Please design the upper door leaf of a hotel robot, a visible white part that guests see at arm's length. From the floor between the wheels, with x sideways and lengths ahead of the wheel axis:

The robot's face is 220 ahead and 410 wide, with 75 mm corners, and the door lies flush in it. Side panels begin 131 ahead. The top cover's edge is at z 943 in front and falls to 922 at the sides, between 186 and 157 ahead. The opening behind reaches from z 678 to 917. The lower door, its top at z 640, lies behind this one with its face 202 ahead, and the two slide past each other. This door opens 280 mm downward, to a sill at z 272.

Two metal carriers take it, 209 ahead, by screws at x ±108, z 618, 698 and 778. People push it with 40 N. Yearly need: 2,000.

The leaf wraps round both corners and has fixings on its back, so it is moulded, in PC-ABS for knocks, and painted white.

It reaches from z 566 to 942. That overlaps the lower door by 74 mm when shut, and leaves 14 mm over the sill when open. The top edge follows the cover's fall at the corners, 1 to 2.3 mm below it.

The wall is 3 mm. Six bosses, 8 mm high, end exactly at the carriers, cored for 3.5 mm thread-forming screws. Lips along the top and bottom edges and four upright ribs stiffen the flat face. They all end 205 ahead, 3 mm from the lower door. Because ribs and lips are flush, a flat-sided box slides past them as the door moves. A strap or a corner can still reach in between the ribs, which leave 48 mm and more, and hook under the top lip as the door opens, so loads must be kept clear of the door. The ribs are 1.7 mm thick at the root, thin enough not to show as sink marks. The bosses are not: their walls are 2.4 mm there, 80% of the face's, where 60% is the usual limit. So a groove runs round each boss's foot, 1 mm deep and 2 mm wide. The largest ball that fits into the foot is then 3.0 mm across, no more than in the plain wall; without the groove it would be 3.3 mm.

Walls draw by 1.2 degrees and the lips' edges lean by 4, where the mould shuts. The bottom lip's faces and the top edge in front are level, so the mould must open along a line that rises 0.6 degrees toward the rear. The top and bottom outer edges are rounded by 1.5 mm; the upright ones beside the side panels stay square, as the mould parts there.

The model, in CadQuery:

```python
"""Upper door."""

import math
import cadquery as cq

HALF_W, HALF_D, CORNER = 205, 220, 75  # the plan
WALL, RIB, SEAM = 3, 1.7, 1
DRAFT = 1.2  # walls and bosses
PARTING_DRAFT = 4  # edges that a mould's parting follows along the pull
COVE = WALL / 2  # the radius inside, where two walls meet
JAMB_Y = -129
JAMB_LIP = 2
DOOR_STEP, DOOR_LIP_GAP = 18, 3  # the lower door lies behind the upper
UPPER_DOOR_Z = (566, 942)
DOOR_CORNER_Y, DOOR_BLEND, DOOR_EDGE = (-186, -157), 28, 1.5  # the upper door's corners fall to the side seam between these
DOOR_RUN_OUT = 3  # degrees: they run out a little off level, so that the mould's parting leans there
CAP_Z = 922
RIM_Z = 971
BAY_Z = 607  # the motors lie in the bay between the compartments
SLIDER_END = 20
CARRIER_H = 200
DOOR_BOSS_X = 108
DOOR_BOSS_H = 8
GROOVE_W, GROOVE_DEPTH = 2, 1  # round each boss's foot, against sink marks
GRIP_H = 18
SCREW = 3.5

SIDES = (-1, 1)
z0, z1 = UPPER_DOOR_Z
lead = BAY_Z - GRIP_H / 2  # the carrier's leading and trailing edges, door shut
tail = lead + CARRIER_H
boss_zs = (lead + SLIDER_END, (lead + tail) / 2, tail - SLIDER_END)
front = -HALF_D + WALL + DOOR_BOSS_H


def tan(degrees):
    return math.tan(math.radians(degrees))


def skin(inset, back, bottom, top, lean=DRAFT):
    """The front of a rounded square, cut off at y = back. Its sides spread by lean."""
    half_w, half_d, corner = HALF_W - inset, HALF_D - inset, CORNER - inset

    def side(y):
        return half_w - corner + corner / math.cos(math.radians(lean)) + (y + half_d - corner) * tan(lean)

    return (
        cq.Workplane("XY", origin=(0, 0, bottom))
        .polyline([(-side(-half_d), -half_d), (side(-half_d), -half_d), (side(back), back), (-side(back), back)])
        .close()
        .extrude(top - bottom)
        .edges("|Z and <Y")
        .fillet(corner)
    )


def along_x(points, half_length):
    """The points are given in y and z."""
    return cq.Workplane("YZ", origin=(-half_length, 0, 0)).polyline(points).close().extrude(2 * half_length)


def cones(y, top_r, root_r, height):
    """One cone at each boss, from its top at y towards the skin."""
    return (
        cq.Workplane("XZ", origin=(0, y, 0))
        .pushPoints([(side * DOOR_BOSS_X, z) for side in SIDES for z in boss_zs])
        .eachpoint(cq.Solid.makeCone(top_r, root_r, height), useLocalCoordinates=True)
    )


def door_room():
    """The hollow of a door, between its top and bottom lips."""
    section = [
        (-HALF_D, z0 + 2.5),
        (JAMB_Y, z0 + 2.5),
        (JAMB_Y, z1 - WALL + (JAMB_Y + HALF_D) * tan(DRAFT)),
        (-HALF_D, z1 - WALL),
    ]
    return skin(WALL, JAMB_Y, z0, z1).intersect(along_x(section, HALF_W)).edges("|X and <Y").fillet(COVE)


def top_seam():
    """What lies between the seam under the cap and the rim. Behind the door's corner it falls by DOOR_RUN_OUT."""
    low, end = CAP_Z - SEAM, HALF_D + 1
    knee_0, knee_1 = DOOR_CORNER_Y
    section = [
        (-end, z1),
        (knee_0, z1),
        (knee_1, low),
        (end, low - (end - knee_1) * tan(DOOR_RUN_OUT)),
        (end, RIM_Z),
        (-end, RIM_Z),
    ]
    knees = cq.selectors.BoxSelector((-1, knee_0 - 1, low - 1), (1, knee_1 + 1, z1 + 1))
    return along_x(section, HALF_W + 1).edges(knees).fillet(DOOR_BLEND)


def make_upper_door():
    """Its ribs are flush with its lips."""
    lip_inset = DOOR_STEP - DOOR_LIP_GAP
    leaf = (
        skin(0, JAMB_Y - JAMB_LIP - 2, z0, z1 + WALL)
        .cut(top_seam())
        .edges("(|X and <Y) or (not (|X or |Z))")  # the outer face's top and bottom edges
        .fillet(DOOR_EDGE)
        .cut(door_room())
        .cut(skin(lip_inset, JAMB_Y, z0, z1 + WALL, PARTING_DRAFT))
    )

    # cored bosses for thread-forming screws; they stand on the grooves' floors
    groove_r = SCREW + DOOR_BOSS_H * tan(DRAFT) + GROOVE_W
    boss_h, bore_h = DOOR_BOSS_H + 1, DOOR_BOSS_H + 0.5
    leaf = (
        leaf.cut(cones(front - DOOR_BOSS_H, groove_r, groove_r - GROOVE_DEPTH * tan(DRAFT), GROOVE_DEPTH))
        .union(cones(front, SCREW, SCREW + boss_h * tan(DRAFT), boss_h))
        .cut(cones(front, 0.4 * SCREW, 0.4 * SCREW - bore_h * tan(DRAFT), bore_h))
    )

    root, tip = front - DOOR_BOSS_H - 0.5, lip_inset - HALF_D
    for x in (-75, -25, 25, 75):  # ribs
        leaf = leaf.union(
            cq.Workplane("XY", origin=(x, 0, z0 + 1))
            .polyline([(-RIB / 2, root), (RIB / 2, root), (0.6, tip), (-0.6, tip)])
            .close()
            .extrude(z1 - z0 - 2)
        )
    return leaf


result = make_upper_door()
```
